Design the hub that joins a rubber tyre to a small gearmotor in a teaching car. Datum is the gearbox's front face, 12 x 10 mm, with a bush 3.9 mm across and 0.6 mm high. From it a 3 mm D shaft, 2.5 mm over the flat, stands out 9.3 mm. The tyre is 18 mm wide and its middle must lie only 2 mm outside the datum. The tyre has two beads, 2.3 mm wide with a 25.4 mm bore, their outer faces 6.7 mm each side of its middle; between them it is hollow to 37.4 mm diameter. The wheel carries 40 N and up to 0.049 N m, and must go on the shaft without tools or loose parts. 8,000 a year.

The gearbox must sit inside the wheel, so the hub is a cup, open toward the motor. Its 11.7 mm inner radius clears the gearbox's corners, at 7.8 mm, by almost 4 mm.

Nylon 6 suits the shaft joint, which has to spring. A 6.4 mm boss is split by a slit into two jaws. Its bore fits the D shaft with 0.04 mm of play, centres the wheel and takes the torque on the flat. The last 2.3 mm at the jaws' tips is 0.2 mm tighter and grips. The tips stop 0.4 mm short of the gearbox's bush.

Outside, each bead gets a seat of 26.4 mm, so the rubber is stretched by 1 mm. A 27.6 mm lip holds it on the outside and a 32 mm flange on the inside. These grooves need two slides in the mould. Walls are 1.5 mm, and the face is dished 0.8 mm.

The model, in CadQuery:

```python
"""Hub. z runs outward along the axle from the tyre's middle; the gearbox's front face lies at z = -2."""

import math

import cadquery as cq

DRAFT, ROOT_R = 1, 0.4  # of the mouldings
HUB_D, HUB_W, HUB_WALL = 27.6, 15, 1.5
DISH_D, DISH_DEPTH, NAVE_H = 23, 0.8, 0.3  # the face is sunk inside a rim, and rises again round the shaft
BEAD_SEAT_D, BEAD_W, RIM_LIP, RIM_ROUND = 26.4, 2.3, 0.8, 0.3  # each bead lies in a groove, between the rim's lip and a flange
FLANGE_D, FLANGE_T = 32, 1.4
BEAD_OUT = HUB_W / 2 - RIM_LIP
BEAD_IN = BEAD_OUT - BEAD_W
BOSS_D, BOSS_L, RING_L, BORE_PLAY = 6.4, 8.5, 2.3, 0.04  # two spring jaws, with a ring at their tips
SLIT_W, SLIT_REACH = 1, 6.8
HUB_GRIP = 0.2
SHAFT_D = 3
SHAFT_FLAT = 2.5


def outline(corners):
    """A face through corners (x, y, radius)."""
    turn = sum(a[0] * b[1] - b[0] * a[1] for a, b in zip(corners, [*corners[1:], corners[0]]))
    points = [c[:2] for c in (corners if turn > 0 else reversed(corners))]
    face = cq.Sketch().polygon([*points, points[0]])
    for x, y, radius in corners:
        if radius:
            face = face.reset().vertices(cq.selectors.NearestToPointSelector((x, y, 0))).fillet(radius)
    return face.reset()


def turned(corners):
    """The outline through corners (r, z, radius), revolved about the axle."""
    return cq.Workplane("XZ").placeSketch(outline(corners)).revolve(360, (0, 0, 0), (0, 1, 0))


def hub_rim():
    """The hub's outside: a drum with a lip, a bead's seat and a flange toward each end."""
    lip, seat, tip, lean = HUB_D / 2, BEAD_SEAT_D / 2, FLANGE_D / 2, 0.05
    half = [(0, HUB_W / 2, 0), (lip, HUB_W / 2, RIM_ROUND), (lip, BEAD_OUT + lean, 0), (seat, BEAD_OUT, 0.15), (seat, BEAD_IN, 0.15), (tip, BEAD_IN - lean, 0.2),
            (tip, BEAD_IN - FLANGE_T + lean, 0.2), (seat, BEAD_IN - FLANGE_T, ROOT_R)]
    return turned([*half, *((r, -z, f) for r, z, f in reversed(half))])


def hub_body():
    """The hub's outside, with its dished face."""
    dish = HUB_W / 2 - DISH_DEPTH
    return hub_rim().cut(
        turned([(0, dish + NAVE_H, 0), (BOSS_D / 2, dish + NAVE_H, 0), (BOSS_D / 2 + NAVE_H, dish, 0), (DISH_D / 2 - 0.3, dish, ROOT_R),
                (DISH_D / 2, HUB_W / 2, 0), (0, HUB_W / 2, 0)])
    )


def d_section(grip):
    """The gearmotor's 3 mm D shaft, smaller by grip."""
    flat = (SHAFT_D + grip) / 2 - SHAFT_FLAT
    return (
        cq.Sketch()
        .circle((SHAFT_D - grip) / 2)
        .push([(0, flat - SHAFT_D / 2)])
        .rect(SHAFT_D, SHAFT_D, mode="s")
        .reset()
    )


def hub_bore():
    """From the hub's face down to the ring. It centres the wheel, and its flat carries the torque."""
    return cq.Workplane("XY", origin=(0, 0, HUB_W / 2)).placeSketch(d_section(-BORE_PLAY)).extrude(RING_L - BOSS_L)


def slit(width, reach, y, top):
    """A slot centred on y that goes down from top and widens by its draft."""
    spread = 2 * BOSS_L * math.tan(math.radians(DRAFT / 2))
    return (
        cq.Workplane("XY", origin=(0, y, top))
        .rect(width, reach)
        .workplane(offset=-BOSS_L)
        .rect(width + spread, reach + spread)
        .loft()
    )


floor, tip, room = HUB_W / 2 - DISH_DEPTH - HUB_WALL, HUB_W / 2 - BOSS_L, BEAD_SEAT_D / 2 - HUB_WALL
boss_tip_r = BOSS_D / 2 - (floor - tip) * math.tan(math.radians(DRAFT))

# the hollow behind the face, round the boss
hollow = turned([(BOSS_D / 2, floor, ROOT_R), (room - 0.15, floor, ROOT_R), (room + 0.1, -HUB_W / 2, 0), (0, -HUB_W / 2, 0),
                 (0, tip, 0), (boss_tip_r, tip, 0)])

result = (
    hub_body()
    .cut(hollow)
    .cut(cq.Workplane("XY").placeSketch(d_section(HUB_GRIP)).extrude(HUB_W, both=True))
    .cut(hub_bore())
    .cut(cq.Workplane(obj=cq.Solid.makeCone(SHAFT_D / 2 + 0.3, SHAFT_D / 2 - 0.7, 1, cq.Vector(0, 0, tip))))  # lead-in
    .cut(slit(SLIT_W, SLIT_REACH, SLIT_REACH / 2, HUB_W / 2))
    .cut(slit(0.8 * SLIT_W, BOSS_D, -BOSS_D / 2, floor))  # parts the jaws behind the face
)
```
